- Joins the end of a rubber water hose to a union nut. Two per faucet, 6,000 a year.
- Datum: the end face, which presses on a flat rubber washer, 18.2 mm outside and 11.5 inside.
- The G1/2 union nut pulls from behind and must turn freely. Its thread passes 18.6 mm, its rear bore is 12.7, and it reaches 9 mm back from the shoulder it pulls on.
- Hose: braided EPDM, 8 mm bore, 13 outside.
- A steel sleeve is crimped over the hose to a 12.4 mm bore; its end can be closed further.
- Up to 13 L/min of drinking water at 5 bar and 80 °C; tugs of 100 N.

Every surface is round, so the stem is turned from CW617N brass bar in one piece, 29 mm long.

An 18.4 mm flange, 2 thick, passes the nut's thread and covers the washer. Behind it, a 12.4 mm neck lets the nut turn. Then comes a groove, 10.4 mm in diameter and 2.65 wide, starting 0.5 mm behind the nut. The sleeve's end is closed into it, so a tug goes from sleeve to brass and does not rely on the rubber alone.

Three barbs of 9 mm, 1.125 times the hose's bore, slope towards the tip: the hose slides on and is held going back. Under the sleeve the 2.5 mm hose wall is left 1.7 mm at the crests, a 32% squeeze. That is high, but it eases to 12% between them.

The 6 mm waterway leaves 1 mm of wall at the barb roots. There 100 N on 22 mm² is under 5 MPa.

CAD program (CadQuery, mm):

```python
"""Hose stem."""

import cadquery as cq

HOSE_BORE = 8
STEM_FLANGE, STEM_NECK, STEM_LEN, STEM_BORE, BARB_D, CRIMP_D, CRIMP_W = 2, 12.4, 29, 6, 9, 10.4, 2.65
NUT_CROWN = 9
FERRULE_AT = STEM_FLANGE + NUT_CROWN + 0.5
HOSE_AT = FERRULE_AT + 4

barbs = [corner for z in range(STEM_LEN - 12, STEM_LEN, 4) for corner in ((HOSE_BORE, z), (BARB_D, z), (BARB_D, z + 0.7), (HOSE_BORE, z + 2.7))]
groove = [(STEM_NECK, FERRULE_AT), (CRIMP_D, FERRULE_AT), (CRIMP_D, FERRULE_AT + CRIMP_W), (STEM_NECK, FERRULE_AT + CRIMP_W)]

# corners as (diameter, z)
profile = [(STEM_BORE, 0), (18.4, 0), (18.4, STEM_FLANGE), (STEM_NECK, STEM_FLANGE), *groove, (STEM_NECK, HOSE_AT),
           (HOSE_BORE, HOSE_AT), *barbs, (HOSE_BORE, STEM_LEN), (STEM_BORE, STEM_LEN)]

result = (
    cq.Workplane("XZ")
    .polyline([(d / 2, z) for d, z in profile])
    .close()
    .revolve(360, (0, 0, 0), (0, 1, 0))
)
```
